The left shoulder of a small laboratory robot is open, so that a fitter can reach the screws of the drive behind it. A cover has to close it and carry on the casting's rounded shape. Datum: the shoulder axis, x to the rear, z up; "out" is measured from the arm's middle plane.

- Flat seat 87 mm out, with M4 threads at (-9, 54), (-55, -19) and (52, -19).
- The seat's recess ends at z = -47.3 below, x = -71.3 in front and x = 65.3 behind, with 40 mm corners at the bottom.
- The casting's surface above the axis: radius 66 mm at the seat, 55 mm at 100 out, closing at 105 out on the axis. At z = -47 it is about 103.5 out.
- The drive's screw heads end 81 mm out.
- No load but hands and cleaning; dry indoor air.
- 300 a year, in the robot's cream colour, opened only for service.

The visible surface is curved both ways and has to meet a casting, and 300 a year carry a mould. So the cover is injection moulded in ABS, coloured through, and needs no paint.

It is a shallow cap, 18 mm deep, that leaves the mould straight outward. Its cut sides have 1.5° of draft for that. The wall is about 2.4 mm in the roof and the cut sides and grows to about 3 mm where the roof bends down to the seat, and the inner corner between roof and sides is rounded by 1.2 mm, so that it isn't a sharp notch.

The drive's screws end below the seat, so the inside can stay plain. Only three posts stand in it, one for each M4 thread. Each has 4 mm of plastic under the screw's head and a well 8.4 mm wide above it, which sinks the head below the surface. The posts reach down to the seat, so tightening presses plastic on metal and doesn't bend the roof.

CAD program (build123d, mm):

```python
"""Short shoulder cover, drawn in its place on the casting: the shoulder axis (J2) lies at x = -27, z = 170, and out is -y."""

import math
from collections import namedtuple
from functools import cache
from build123d import *

SHOULDER_H, SHOULDER_X = 345, -27  # J2 above the foot and ahead of J1
UPPER_L = 305  # J2 to J3
SEAM_H = 175  # J1 seam above the foot
J2_Z = SHOULDER_H - SEAM_H
CREASE = 0.7  # the crown's share of a section's length
TURRET_R = 95
WRIST_R = 45.5
HEAD_TILT = 14  # the turret's head leans forward
ROUND_CROWN = TURRET_R * (1 - math.sqrt(1 - CREASE**2))
HEAD_DX, HEAD_DZ = (78 * f(math.radians(HEAD_TILT)) for f in (math.cos, math.sin))
TURRET_ROWS = (
    (-TURRET_R, -14, TURRET_R, -14, TURRET_R, TURRET_R, 2, ROUND_CROWN),
    (-TURRET_R, 24, TURRET_R, 26, 95.5, 95.5, 2, ROUND_CROWN),
    (-94, 52, 93, 58, 98, 98, 2.1, 26),
    (-92, 80, 85, 92, 101, 101, 2.4, 19),
    (-93, 106, 73, 126, 103, 103, 3, 11),
    (-98, 130, 60, 158, 104.7, 104.7, 3.5, 5.6),
    (SHOULDER_X - HEAD_DX, J2_Z - HEAD_DZ, SHOULDER_X + HEAD_DX, J2_Z + HEAD_DZ, 105, 105, 3.6, 5),
)
UPPER_ROWS = (
    (-71, 8, 74.5, 8, 46, 46, 7, 1.5),
    (-71, 45, 74, 45, 47, 47, 7, 2),
    (-63, 80, 73, 80, 52, 52, 6.2, 3),
    (-57, 110, 72.5, 110, 63, 63, 5.6, 4),
    (-54.5, 140, 72, 140, 77, 77, 5.2, 5),
    (-53, 170, 72, 170, 86, 86, 4.8, 5),
    (-54, 200, 71.5, 200, 90, 90, 4.5, 5),
    (-58, 250, 69, 250, 92, 92, 4.3, 5),
    (-62.5, 285, 65, 285, 91.5, 91.5, 4.2, 5),
    (-63.5, UPPER_L, 63.5, UPPER_L, 91, 91, 4.2, 5),
)
FORE_END = 119  # J4 seam behind the wrist centre
FORE_ROWS = (
    (FORE_END + 14, -49, FORE_END + 14, 49, 50.5, 50.5, 4.4, 2),
    (85, -48.5, 85, 48.5, 51.5, 49.5, 4.4, 2),
    (40, -47, 40, 47, 52, 46, 4.6, 2),
    (0, -WRIST_R, 0, WRIST_R, 52, 43.5, 4.8, 2),
)
SECTIONS = {TURRET_ROWS: 18, UPPER_ROWS: 13, FORE_ROWS: 7}  # in each loft
COVER_WALL = 2.4
LEFT = Vector(0, -1, 0)
RIGHT = Vector(0, 1, 0)
BACK = Vector(1, 0, 0)


def spaced(rows, count):
    """Rows at even steps, on curves that pass through the given ones and never overshoot them."""
    steps = [math.dist(a[:4], b[:4]) for a, b in zip(rows, rows[1:])]
    rates = [[(v - u) / h for u, v in zip(a, b)] for a, b, h in zip(rows, rows[1:], steps)]
    slopes = [rates[0], *([2 * p * q / (p + q) if p * q > 0 else 0 for p, q in zip(a, b)] for a, b in zip(rates, rates[1:])), rates[-1]]
    out = []
    for i in range(count):
        s, k = i * sum(steps) / (count - 1), 0
        while k < len(steps) - 1 and s > steps[k]:
            s, k = s - steps[k], k + 1
        t, h = s / steps[k], steps[k]
        out.append([(1 + 2 * t) * (1 - t) ** 2 * a + t * (1 - t) ** 2 * h * p + t * t * (3 - 2 * t) * b + t * t * (t - 1) * h * q
                    for a, b, p, q in zip(rows[k], rows[k + 1], slopes[k], slopes[k + 1])])
    return out


def section(row, wall=0, ridge=None, half=False):
    """One row as an outline: two flanks and two crowns, drawn in by the wall. The crowns peak in the middle, or at x = ridge."""
    x0, z0, x1, z1, left, right, n, crown = row
    mid, reach = Vector((x0 + x1) / 2, 0, (z0 + z1) / 2), math.hypot(x1 - x0, z1 - z0) / 2 - wall
    along = Vector(x1 - x0, 0, z1 - z0).normalized()
    y, width = (right - left) / 2, (right + left) / 2 - wall
    point = lambda s, t: mid + along * s + Vector(0, y + t, 0)
    edge = width - crown
    full = edge / (1 - CREASE**n) ** (1 / n)
    heights = [edge * math.sin(k * math.pi / 12) / math.sin(math.pi / 3) for k in range(-4, 5)]
    flank = lambda way: Edge.make_spline([point(way * reach * (1 - abs(t / full) ** n) ** (1 / n), way * t) for t in heights], parameters=list(range(9)))
    arc = lambda way: Edge.make_three_point_arc(point(way * CREASE * reach, way * edge), point(0, way * width), point(-way * CREASE * reach, way * edge))
    if ridge is not None:
        peak = ridge - mid.X
        spots = lambda way: [(peak + (way * CREASE * reach - peak) * f if f > 0 else peak + (way * CREASE * reach + peak) * f, width - crown * f * f) for f in (1, 0.5, 0, -0.5, -1)]
        arc = lambda way: Edge.make_spline([point(s, way * t) for s, t in spots(way)], parameters=list(range(5)))
    if half:
        return Wire([flank(1), arc(1).trim(0, 0.5), Edge.make_line(point(0, width), point(0, -width)), arc(-1).trim(0.5, 1)])
    return Wire([flank(1), arc(1), flank(-1), arc(-1)])


@cache
def skin(rows, wall=0):
    """A link's flowing outside: a loft through its rows, closed by a round head about the last row's middle."""
    x0, z0, x1, z1 = rows[-1][:4]
    ridge = x0 + x1 if rows is UPPER_ROWS else None  # the upper arm's mould parts on its axes
    with BuildPart() as link:
        add(Solid.make_loft([section(row, wall, ridge) for row in spaced(rows, SECTIONS[rows])]))
        revolve(Face(section(rows[-1], wall, ridge, half=True)), Axis(((x0 + x1) / 2, 0, (z0 + z1) / 2), (0, -1, 0)), 180)
    return link.part


def plane(point, way):
    """The plane at a point that looks along a way."""
    return Plane(Vector(point), x_dir=RIGHT if abs(way.X) == 1 else BACK - way * way.X, z_dir=way)


def across(y):
    """The sketch plane at y that is drawn in x and z."""
    return Plane.XZ.offset(-y)


def at_y(y, spots):
    return [Vector(x, y, z) for x, z in spots]


def panel(on, a0, a1, b0, b1, r=0):
    """A rectangle on a plane, with round corners."""
    with BuildSketch(on) as outline:
        with Locations(((a0 + a1) / 2, (b0 + b1) / 2)):
            RectangleRounded(a1 - a0, b1 - b0, r) if r else Rectangle(a1 - a0, b1 - b0)
    return outline.sketch.face()


def tapered(first, second):
    return Solid.make_loft([first.outer_wire(), second.outer_wire()], ruled=True)


def turned(profile, on=Plane.XY, sweep=360):
    """A solid of revolution about a plane's normal, from (diameter, height) corners."""
    points = [on.from_local_coords((d / 2, 0, h)) for d, h in profile]
    return Solid.revolve(Face(Wire.make_polygon(points)), sweep, Axis(on.origin, on.z_dir))


CLEAR = {2: 2.4, 2.5: 2.9, 3: 3.4, 4: 4.5, 5: 5.5, 6: 6.6, 8: 9, 10: 11}
BUTTON = {2.5: (4.7, 1.4, 1.5), 3: (5.7, 1.65, 2), 4: (7.6, 2.2, 2.5)}  # head, height, key
Cover = namedtuple("Cover", "rows way rim outline screws m seat land", defaults=[0])  # rim: |y| of its edge; seat: screw heads above that; land: a square edge, where the skin runs out flat
COVER_DRAFT, COVER_HIGH, COVER_FILLET = 1.5, 30, COVER_WALL / 2


def cover_zone(cover, inset, lift=0):
    """The drafted prism that bounds a cover."""
    y, lean = cover.way.Y * (cover.rim + lift), math.tan(math.radians(COVER_DRAFT))
    return tapered(cover.outline(across(y), inset + lift * lean), cover.outline(across(y + cover.way.Y * COVER_HIGH), inset + (lift + COVER_HIGH) * lean))


def cover_screws(cover, lift=0):
    return at_y(cover.way.Y * (cover.rim + lift), cover.screws)


def screw_wells(points, way, m, seat, high=COVER_HIGH):
    """The recesses and holes of a moulding's screws."""
    well = BUTTON[m][0] + 0.8
    return [turned([(0, -1), (CLEAR[m], -1), (CLEAR[m], seat), (well, seat), (well + 0.04 * high, seat + high), (0, seat + high)], plane(p, way)) for p in points]


def well_walls(points, way, m, high=COVER_HIGH):
    boss = BUTTON[m][0] + 3.6
    return [turned([(0, -2), (boss, -2), (boss + 0.04 * high, high), (0, high)], plane(p, way)) for p in points]


@cache
def cover_outside(cover):
    with BuildPart() as shell:
        add(skin(cover.rows) & cover_zone(cover, 0))
        if cover.land:
            edge = skin(cover.rows) & panel(across(cover.way.Y * (cover.rim + cover.land)), -400, 400, -400, 400)
            extrude(edge.face(), amount=COVER_HIGH, both=True, mode=Mode.INTERSECT)
        add(screw_wells(cover_screws(cover), cover.way, cover.m, cover.seat), mode=Mode.SUBTRACT)
    return shell.part.solid()


def hollow(roof, walls, way):
    """The room under a cover that looks along a way, rounded where its roof meets its walls."""
    with BuildPart() as room:
        add(roof & walls)
        mouth = min(v.center().dot(way) for v in room.vertices())
        fillet([edge for edge in new_edges(roof, walls, combined=room.part) if (edge @ 0.5).dot(way) > mouth + 0.01], COVER_FILLET)
    return room.part.solid()


@cache
def cover_inside(cover):
    return hollow(skin(cover.rows, COVER_WALL), cover_zone(cover, COVER_WALL, -1), cover.way).cut(*well_walls(cover_screws(cover), cover.way, cover.m))


def short_outline(on, inset):
    return panel(on, SHOULDER_X - 71 + inset, SHOULDER_X + 65 - inset, 123 + inset, 300, 40 - inset)


SHORT_COVER = Cover(TURRET_ROWS, LEFT, 87, short_outline, ((SHOULDER_X - 9, J2_Z + 54), (SHOULDER_X - 55, J2_Z - 19), (SHOULDER_X + 52, J2_Z - 19)), 4, 4)
cover = SHORT_COVER

with BuildPart() as shell:
    add(cover_outside(cover))
    add(cover_inside(cover), mode=Mode.SUBTRACT)

result = shell.part
```
